Design the hinge-side upright of a steel door frame for a concrete substation. Datum: the edge of the clear opening, the wall's outer face and the floor.

- Clear height 2165. The wall is 80 thick, and its opening starts 13 outside the clear edge.
- Two weld-on hinges, 170 long, centred 385 and 1830 up. Their noses end 5 in front of the wall, 59 from the clear edge.
- A foam seal 12 wide sits on the front, centred 43 from the clear edge.
- The frame's head has a front face 70 high and meets the upright at the top corner.
- Adjusting sleeves M16 x 1.5 run out to the wall at the hinge heights, 50 in from the wall's face.
- An earth strip 40 high and 5 thick lies on the wall's inner face, centred 30 up, and is welded to the jamb.

The door weighs about 50 kg and is 840 wide. Outdoors; 120 a year.

One angle does both jobs: a front flange for hinges and seal, and a web that lines the opening. It is mild steel 5 thick, which puts the flange's face exactly at the hinge noses.

The flange is 70 wide. It takes the seal at 43 and the hinges at 59, laps the wall by 57, and meets the head's 70 in a plain 45° mitre. The web is 90 deep overall and ends 85 behind the wall's outer face, so its last 5 mm meets the earth strip.

The web's two holes are tapped M16 x 1.5 for the sleeves, just over three turns in 5 mm. They stand level with the hinges, where the load arrives: 490 N x 0.43 m / 1.445 m is only about 150 N of pull.

An angle of 90 x 70 x 5 is not a stock rolled size, so this one is folded from 5 mm plate; the fold rounds the outer corner, drawn sharp here, to about 10. The angle is sawn, mitred and tapped, then welded into the frame and painted with it, except along the web's inner edge up to 60 from the floor: that stays bare until the earth strip is welded on, and is painted afterwards.

The part in FreeCAD (millimetres):

```python
"""Right door jamb, drawn lying: X runs down from the top of the clear opening (X = 2165 is the floor),
Y inward from the wall's outer face, and Z from the clear edge over the wall."""

import FreeCAD as App
import Part
from FreeCAD import Vector

CLEAR_H = 2165
FRAME_T = 5
FRAME_DEPTH = 90
HEAD_W = 70
FRAME_SCREW_Y = 50
FRAME_SCREW_Z = (385, 1830)
SLEEVE_D = 16
DOOR_JAMB_W = 70

length = CLEAR_H
flange = DOOR_JAMB_W
start = HEAD_W
end = 0
holes = [CLEAR_H - z for z in FRAME_SCREW_Z]

profile = Part.makePolygon([
    Vector(0, -FRAME_T, 0),
    Vector(length, -FRAME_T, 0),
    Vector(length + end, -FRAME_T, flange),
    Vector(-start, -FRAME_T, flange),
    Vector(0, -FRAME_T, 0),
])
piece = Part.Face(profile).extrude(Vector(0, FRAME_DEPTH, 0))
piece = piece.cut(Part.makeBox(start + length + end, FRAME_DEPTH, flange - FRAME_T,
                               Vector(-start, 0, FRAME_T)))
for x in holes:
    piece = piece.cut(Part.makeCylinder(SLEEVE_D / 2, FRAME_T, Vector(x, FRAME_SCREW_Y, 0)))  # M16 x 1.5

result = piece.removeSplitter()
Part.show(result)
```
